Under each rear rotor a motor spins a spray disc. This part carries the motor and leads the liquid past its shaft onto the disc.

Measure down from the lower edge of the tubular stalk that holds it, on the shaft's axis.
- Stalk: 40 mm bore, 45 mm outside, with two opposite 3.4 mm screw holes 5 mm above the edge.
- Motor: inside the stalk, face 10 mm above the edge, 36 mm across. The shaft is 5 mm; two M3 threads lie 12.5 mm off axis.
- Shaft seal: 12 mm outside, 4 mm high.
- Supply: an elbow with M10 × 1 thread enters from the side, 7.5 mm down, directly below one of the stalk's screw holes.
- Disc: starts 18 mm down, with a 22 mm mouth. Its inner hub starts 27 mm down. Both spin at up to 15,000 rpm.

Flow is up to 5 L/min of crop chemicals, which must not reach the motor. Production: 40,000 a year.

Seal seat, spigot and nozzle must share the shaft's axis, so this is a lathe part. I turn it from 6061-T6 bar and paint it against the chemicals.

A 39.3 mm spigot enters the stalk and has two M3 threads for its screws. Its top carries the motor, which two long screws hold from below. The lip seal sits in a 12 mm pocket right under the motor's face.

Below the stalk the body widens to 48 mm, which gives the elbow 11.5 mm of thread. A 7 mm hole leads on into a 14 mm chamber round the shaft; 5 L/min flows through the hole at 2.2 m/s. The motor's screws pass on either side of port and chamber.

The body ends 15 mm down, 3 mm above the disc. The motor's screws need button heads: these are 1.65 mm high and clear the disc by 1.35 mm, where 3 mm cap heads would touch it. An 18 mm nozzle goes on to 25 mm, through the disc's 22 mm mouth, and stops 2 mm short of its hub. The liquid is thus released inside the disc.

The part in FreeCAD (millimetres):

```python
"""Feed ring. Z runs up the shaft's axis; the stalk's lower edge lies at Z = -172, and the elbow enters from +X."""

import math
import FreeCAD as App
import Part
from FreeCAD import Vector

SIDES = (1, -1)  # opposite sides of the shaft's axis
CLEAR = {3: 3.4, 4: 4.5, 5: 5.5, 6: 6.6, 8: 8.4, 16: 16.5}
PITCH = {2: 0.4, 3: 0.5, 4: 0.7, 5: 0.8, 6: 1, 8: 1.25, 10: 1, 16: 1.5, 20: 1.5}
CAP_FLOOR = -29
SMALL_MOTOR = (36, 30, 5, 12.5)  # diameter, length, shaft, screw radius
SMALL_MOTOR_SCREWS = [(0, s * SMALL_MOTOR[3]) for s in SIDES]
STALK_ROWS = [(17, CAP_FLOOR), (18, -96), (21.5, -112), (22.5, -172)]
STALK_WALL = 2.5
FEED_D, FEED_TOP, FEED_BOTTOM, FEED_PORT, NOZZLE_END = 48, -162, -187, -179.5, -197


def tan(angle):
    return math.tan(math.radians(angle))


def toward(at, direction):
    return App.Placement(Vector(*at), App.Rotation(Vector(0, 0, 1), Vector(*direction)))


def spun(profile):
    """The profile (radius, z) revolved about Z."""
    points = [Vector(r, 0, z) for r, z in profile]
    face = Part.Face(Part.makePolygon(points + points[:1]))
    return face.revolve(Vector(0, 0, 0), Vector(0, 0, 1), 360)


def hole(d, z0, z1):
    return Part.makeCylinder(d / 2, abs(z1 - z0), Vector(0, 0, min(z0, z1)))


def drilled(at, along, d, depth):
    """A drilled hole with the drill's point."""
    r = d / 2
    tool = spun([(0, -1), (r, -1), (r, depth), (0, depth + r / tan(59))])
    return tool.transformed(toward(at, along).toMatrix())


def tapped(at, along, m, depth):
    """A tapped hole, drilled three pitches deeper than its thread."""
    r, wide = round(m - PITCH[m], 1) / 2, m / 2
    deep = depth + 3 * PITCH[m]
    tool = spun([(0, -1), (wide, -1), (wide, depth), (r, depth), (r, deep), (0, deep + r / tan(59))])
    return tool.transformed(toward(at, along).toMatrix())


STALK_END = STALK_ROWS[-1][1]
RING_SCREW_Z = (FEED_TOP + STALK_END) / 2
FEED_SPIGOT = STALK_ROWS[-1][0] - STALK_WALL - 0.35
FEED_UPPER = [(FEED_SPIGOT - 0.5, FEED_TOP), (FEED_SPIGOT, FEED_TOP - 0.5), (FEED_SPIGOT, STALK_END), (FEED_D / 2 - 0.5, STALK_END), (FEED_D / 2, STALK_END - 0.5)]
FEED_LOWER = [(8.5, NOZZLE_END), (9, NOZZLE_END + 0.5), (9, FEED_BOTTOM), (FEED_D / 2 - 1, FEED_BOTTOM), (FEED_D / 2, FEED_BOTTOM + 1)]
FEED_CHAMBER, SHAFT_SEAL = (14, -174), (12, 4)


def feed_holes():
    return ([tapped((FEED_D / 2, 0, FEED_PORT), (-1, 0, 0), 10, 11.5), drilled((FEED_D / 2, 0, FEED_PORT), (-1, 0, 0), 7, 19)]
            + [drilled((x, y, FEED_TOP), (0, 0, -1), CLEAR[3], FEED_TOP - FEED_BOTTOM + 1) for x, y in SMALL_MOTOR_SCREWS]
            + [tapped((s * FEED_SPIGOT, 0, RING_SCREW_Z), (-s, 0, 0), 3, 7) for s in SIDES])


def make_feed_ring():
    ring = spun([(0, FEED_TOP), *FEED_UPPER, *FEED_LOWER[::-1], (0, NOZZLE_END)])
    ring = ring.cut(hole(FEED_CHAMBER[0], NOZZLE_END, FEED_CHAMBER[1]))
    ring = ring.cut(hole(SHAFT_SEAL[0], FEED_TOP, FEED_TOP - SHAFT_SEAL[1]))
    ring = ring.cut(hole(6, FEED_TOP, NOZZLE_END))
    for tool in feed_holes():
        ring = ring.cut(tool)
    return ring.removeSplitter()


result = make_feed_ring()
Part.show(result)
```
